A removable deck carries a user's equipment above a robot's lidar. Datum: x = 0 centre, y = 0 drive axle, front towards −y, z = 0 top of the body's lid.
- Payload 10 kg, and 100 N sideways at the top.
- The lidar below is 79 mm across at (0, −279), with its top at z = 72. It scans between z = 43 and 72 and must see ahead and to both sides.
- The body is 336 mm wide. M4 threads lie under the lid at (±154, −332) and (±140, −38), to be reached with a straight driver.
- Lid screw heads, 7.6 mm across, stand at (±154, −125).
- Four 2 mm stiffeners, parts of their own, are welded into the deck: a rib 6 mm deep and 76 mm long, on edge inside each front leg, and a gusset 45 mm high at y = −48, between each rear leg's flange and its foot.
- Nothing higher than z = 150.
- The payload's leads come up near y = −172.
- Rain and sun.
- One per robot, 300 a year.

Height and view settle the shape. The roof lies at 98 mm, its underside 24 mm over the lidar, and each side has a window from 37 to 73 mm that uncovers the scanning band over its full height. Each front leg still hides about 7° of the view to its side, which the scan must leave out. Front and back stay open.

The deck is one 2 mm 5052 blank: roof, two sides and feet. Side load is the hard case, 100 N × 98 mm = 9.8 N m at the feet, and flat legs bend easily that way. The rear legs therefore get 20 mm flanges. These start only 30 mm above the lid, and the front legs stay flat, so this part alone leaves bare 2 mm sheet to bend above each rear foot and in each front leg. The two ribs and two gussets must be welded in before the deck carries a load. A 10 mm lip behind and a 7 mm lip in front stiffen the roof; the front one deepens to 24 mm at its ends, so that it spans the brake's die.

The roof runs only from y = −302 to −105, so all four screws stand in the open. Their holes are 5.5 mm, to allow for bending error. A 12 mm gap in each foot clears the lid screw's head. Leads pass through a 24 mm hole.

CAD program (CadQuery, mm):

```python
"""Deck. Roof, two windowed sides and feet from one blank; lips and flanges on the rear legs stiffen it. z = 0 is the underside of the feet."""

import math
import cadquery as cq

HEIGHT = 366
SHEET = 2
CLEAR = {2.5: 2.7, 3: 3.4, 4: 4.5, 5: 5.5}  # clearance hole for each screw
BODY_X = 168
TOP_Z = 268
INNER_X = BODY_X - SHEET
REAR_ROW_Y = -38
DECK_SCREWS = [(s * x, y) for x, y in ((154, -332), (140, REAR_ROW_Y)) for s in (1, -1)]  # the rear pair stands clear of roof and flanges
DECK_KNEE_Z, DECK_FRONT_Y, DECK_REAR_Y, DECK_TOP_Y = 292.5, -349, -12, (-302, -105)
DECK_FRONT_SLOPE, DECK_REAR_SLOPE = 59, 35
DECK_WINDOW_Z, DECK_WINDOW_Y = (305, 341), (-320, -148)  # lower front and upper rear corner
DECK_FLANGE, DECK_KNEE_R = 20, 15
DECK_LIP, DECK_LIP_SLOPE, DECK_EAR = 7, 80, (7, 24)  # the ears are deeper, to span the die
DECK_REAR_LIP = 10
DECK_FOOT_W, DECK_FOOT_END_Y, DECK_NOTCH = 22, -131, 12
DECK_HEEL_W = 37
DECK_HOLE_Y, DECK_HOLE_D = -172, 24


def polar(r, angle):
    return r * math.cos(math.radians(angle)), r * math.sin(math.radians(angle))


def tan(angle):
    return math.tan(math.radians(angle))


def outline(workplane, points):
    """A closed wire through corners (x, y), or (x, y, radius) where they are rounded."""
    spots, corners = [cq.Vector(*p[:2]) for p in points], []
    for k, (point, spot) in enumerate(zip(points, spots)):
        if len(point) == 2:
            corners.append((spot,))
            continue
        back, on = (spots[k - 1] - spot).normalized(), (spots[(k + 1) % len(spots)] - spot).normalized()
        half = math.acos(back.dot(on)) / 2
        start, end = spot + back * (point[2] / math.tan(half)), spot + on * (point[2] / math.tan(half))
        middle = spot + (back + on).normalized() * (point[2] / math.sin(half) - point[2])
        corners.append((start, middle, end))
    here = corners[-1][-1]
    workplane = workplane.moveTo(here.x, here.y)
    for corner in corners:
        if (corner[0] - here).Length > 1e-6:
            workplane = workplane.lineTo(corner[0].x, corner[0].y)
        if len(corner) == 3:
            workplane = workplane.threePointArc(corner[1], corner[2])
        here = corner[-1]
    return workplane.close()


def bent(points, thickness):
    """The section of a bent sheet. The points run along one face with the metal on their left; a third number is an inside radius other than the thickness."""
    spots = [cq.Vector(*p[:2]) for p in points]
    lefts = [cq.Vector(0, 0, 1).cross(b - a).normalized() for a, b in zip(spots, spots[1:])]
    near, far = [], []
    for point, spot, before, after in zip(points, spots, lefts[:1] + lefts, lefts + lefts[-1:]):
        other = spot + (before + after) * (thickness / (1 + before.dot(after)))
        radius, turn = point[2] if len(point) > 2 else thickness, before.cross(after).z
        radii = [(), ()] if abs(turn) < 1e-9 else [(radius + thickness * (turn > 0),), (radius + thickness * (turn < 0),)]
        near.append((spot.x, spot.y, *radii[0]))
        far.append((other.x, other.y, *radii[1]))
    return near + far[::-1]


high, knee, bend = HEIGHT - TOP_Z, DECK_KNEE_Z - TOP_Z, 2 * SHEET
rear = cq.Plane(origin=(0, DECK_REAR_Y, knee), xDir=(-1, 0, 0), normal=(0, *polar(1, 180 - DECK_REAR_SLOPE)))  # z up the leg, y into it


def on_leg(up, inward):
    point = rear.toWorldCoords((0, inward, up))
    return point.y, point.z


brow, nape = DECK_TOP_Y
roof_y = brow + bend * tan(DECK_LIP_SLOPE / 2), nape - bend
leg_top = DECK_FRONT_Y + (high - 1 - knee) / tan(DECK_FRONT_SLOPE), high - 1
run, slit = (roof_y[1] - on_leg(0, bend)[0]) / rear.zDir.y, 10
relief = [(slit, 0), (slit, bend + 1), (slit + SHEET, bend + 1), (slit + SHEET, bend)]  # frees the flange's bend
(sill, head), (window_front, window_rear) = [z - TOP_Z for z in DECK_WINDOW_Z], DECK_WINDOW_Y

# side
side = outline(
    cq.Workplane("YZ", origin=(INNER_X, 0, 0)),
    [(DECK_FRONT_Y, bend), (DECK_REAR_Y, bend), (DECK_REAR_Y, knee, DECK_KNEE_R),
     *(on_leg(*p) for p in relief), on_leg(run, bend), (roof_y[1], high - bend),
     (roof_y[0] - SHEET, high - bend), (roof_y[0] - SHEET, leg_top[1], 1), (*leg_top, 3), (DECK_FRONT_Y, knee, DECK_KNEE_R)],
)
deck = outline(
    side,
    [(window_front, sill, 1), (window_rear + (head - sill) / tan(DECK_REAR_SLOPE), sill, 5), (window_rear, head, 2),
     (window_front + (head - sill) / tan(DECK_FRONT_SLOPE), head, 2)],
).extrude(SHEET)

for start, end, width in ((DECK_FRONT_Y, DECK_FOOT_END_Y, DECK_FOOT_W), (DECK_FOOT_END_Y + DECK_NOTCH, DECK_REAR_Y, DECK_HEEL_W)):  # feet, with a lid screw in the notch between them
    foot = bent([(BODY_X - width, 0), (BODY_X, 0), (BODY_X, bend)], SHEET)
    deck = deck.union(outline(cq.Workplane("XZ", origin=(0, start, 0)), foot).extrude(start - end))

# flange on the rear leg
flange = bent([(-BODY_X, bend), (-BODY_X, 0), (DECK_FLANGE - BODY_X, 0)], SHEET)
deck = deck.union(outline(cq.Workplane(rear).workplane(offset=slit + SHEET), flange).extrude(run - 3 - slit - SHEET))
deck = deck.mirror("YZ", union=True)

# roof
roof = bent([(BODY_X, high - bend), (BODY_X, high), (-BODY_X, high), (-BODY_X, high - bend)], SHEET)
deck = deck.union(outline(cq.Workplane("XZ", origin=(0, roof_y[0], 0)), roof).extrude(roof_y[0] - roof_y[1]))

lip_x = BODY_X - bend - 0.5
for start, length in ((0, DECK_LIP), (lip_x - DECK_EAR[0], DECK_EAR[1])):  # front lip and its ears
    y, z = polar(length, 180 + DECK_LIP_SLOPE)
    lip = bent([(roof_y[0], high), (brow, high), (brow + y, high + z)], SHEET)
    for x in (start, -lip_x):
        deck = deck.union(outline(cq.Workplane("YZ", origin=(x, 0, 0)), lip).extrude(lip_x - start))
deck = (
    deck.edges()
    .filter(lambda e: abs(e.Length() - SHEET) < 0.01 and math.hypot(e.Center().y - brow - y, e.Center().z - high - z) < SHEET)
    .fillet(2)
)

# rear lip
rear_lip = bent([(nape, high - DECK_REAR_LIP), (nape, high), (roof_y[1], high)], SHEET)
deck = deck.union(outline(cq.Workplane("YZ"), rear_lip).extrude(BODY_X - DECK_FLANGE - 0.5, both=True))

deck = deck.cut(cq.Workplane("XY").pushPoints(DECK_SCREWS).circle(CLEAR[5] / 2).extrude(SHEET))
deck = deck.cut(cq.Workplane("XY", origin=(0, DECK_HOLE_Y, high)).circle(DECK_HOLE_D / 2).extrude(-SHEET))

result = deck
```
